Maintenance staff open this hatch on a robot's base to change the battery that keeps the axis positions, so the lid must bring the battery and its small circuit board out with it. Taking the hatch's centre as datum, it lies on a milled face of 85 × 175 mm with four M4 threads on 60 × 156 mm, over an opening of 63 × 137 mm; below it hang a 54 × 70 mm board, centred 28 mm toward one end on four M3 clinch standoffs at 44 × 60 mm, and a clip for a 17 mm battery, whose M4 screw sits 22 mm toward the other end. There is no load beyond handling, grinding dust must stay out, and 1,500 a year are needed.

Lid and carrier are one flat plate, so undoing four screws brings board and battery into the open with their leads still on.

Mild steel suits the clinch standoffs: it is soft enough to flow round their heads. Their four holes are drilled to 4.2 mm after laser cutting, because a clinched part holds only in a hole of true size. The rest of the outline and the screw holes come straight off the laser. The plate is then tumbled, and painted with plugs in the standoff holes and the clip's thread, as a coat of paint would make them too tight. The standoffs are pressed in after that.

At 4 mm thick it lies flat on the milled face between screws 156 mm apart, and gives the clip's M4 thread more than five turns. So the clip needs no nut. The outline is 84 × 172 mm with 8 mm corners. It covers the opening by about 10 mm at each side and 17 mm at each end, and stays just inside the cast face. A bead of liquid gasket round the opening keeps the dust out, and is renewed whenever the hatch has been opened.

CAD program (CadQuery, mm):

```python
"""Battery plate."""

import cadquery as cq

CLEAR = {3: 3.4, 4: 4.5, 5: 5.5, 6: 6.6, 8: 9, 10: 11, 12: 13.5, 16: 18}
PLATE_T = 4
BOARD_AT = (0, -28)
BATTERY_CLIP = (0, 22)

sheet = (
    cq.Workplane("XY")
    .box(84, 172, PLATE_T, centered=(True, True, False))
    .edges("|Z")
    .fillet(8)
)

# hatch screws
sheet = sheet.faces(">Z").workplane(origin=(0, 0, 0)).rarray(60, 156, 2, 2).hole(CLEAR[4])

# standoff holes
sheet = sheet.faces(">Z").workplane(origin=(*BOARD_AT, 0)).rarray(44, 60, 2, 2).hole(4.2)

# clip thread
sheet = sheet.faces(">Z").workplane(origin=(*BATTERY_CLIP, 0)).hole(4)

result = sheet
```
